Curved needles that hook into fibre pads sit on discs along a turning shaft. Design that shaft. All positions are from its driven end.

- It turns 64 degrees and back in four plain bronze bushes, 20 mm bore and 20 mm long, centred at 115, 835, 1405 and 1945 mm.
- Two lever hubs drive it, at 14 and 66 mm.
- Two collars hold it endways, at 96.8 and 133.2 mm.
- Five needle discs sit at 385, 800, 1120, 1440 and 1855 mm.
- Every hub, collar and disc is 16 mm long, slides on from an end, and has one M6 set screw. All needles must point the same way without adjustment.
- The worst driving torque is 50 N m, when this shaft jams and takes its cylinder's whole force.
- Four shafts per machine, 160 a year.

Bronze bushes want a hard, smooth journal, and hubs that slide on want one diameter throughout. Ground and chromed shafting of 20 mm gives both as bought. I saw it to 1970 mm, which leaves 15 mm past the last bush.

A set screw on a round shaft would slip and leave the needles' angle to the fitter. So each of the nine hubs gets a milled slot, 16 mm long, 6 mm wide and 3.5 mm deep. The M6 screw stands in it, sets the angle and carries the torque. All slots lie in one line, so the shaft is clamped at one angle for milling.

The slots keep clear of the bushes. The nearest, at the collars, stop 0.2 mm short.

At a slot I count only a 16.5 mm core. There, 50 N m gives about 57 MPa in shear.

CAD program (CadQuery, mm):

```python
"""Needle shaft. Each hub's set screw stands in a slot, which times it and carries its torque."""

import cadquery as cq

SHAFT_D, LIGHT_SHAFT = 40, 20
KEYS = {SHAFT_D: (12, 8, 50, 5), LIGHT_SHAFT: (6, 6, 28, 3.5)}  # DIN 6885 A: width, height, length in a hub, depth in the shaft
BUSH = (55, 62, 20)
NEEDLE_X = (-735, -320, 0, 320, 735)
NEEDLE_BUSH_X, NEEDLE_SHAFT_X = (-1005, -285, 285, 825), (-1120, 850)
NEEDLE_HUB = (40, 16)
HUB_SLOT = 16
LEVER_T = 6
LEVER_GAP = 2
PUSH_X = 1080
NEEDLE_HUBS = [(x - NEEDLE_HUB[1] / 2, "Needle disc", 0) for x in NEEDLE_X] + [
    (-PUSH_X - LIGHT_SHAFT / 2 - LEVER_GAP - LEVER_T - NEEDLE_HUB[1], "Needle lever", NEEDLE_HUB[1]),
    (-PUSH_X + LIGHT_SHAFT / 2 + LEVER_GAP + LEVER_T, "Needle lever", -LEVER_T),
    (NEEDLE_BUSH_X[0] - BUSH[2] / 2 - 0.2 - NEEDLE_HUB[1], None, 0), (NEEDLE_BUSH_X[0] + BUSH[2] / 2 + 0.2, None, 0)]
NEEDLE_SLOTS = sorted(x + NEEDLE_HUB[1] / 2 - NEEDLE_SHAFT_X[0] for x, _, _ in NEEDLE_HUBS)
d = LIGHT_SHAFT
length = NEEDLE_SHAFT_X[1] - NEEDLE_SHAFT_X[0]

wide, _, _, deep = KEYS[d]
slots = (
    cq.Workplane("XY")
    .workplane(offset=d / 2)
    .pushPoints([(u, 0) for u in NEEDLE_SLOTS])
    .slot2D(HUB_SLOT, wide)
    .extrude(-deep)
)

result = cq.Workplane("YZ").circle(d / 2).extrude(length).cut(slots)
```
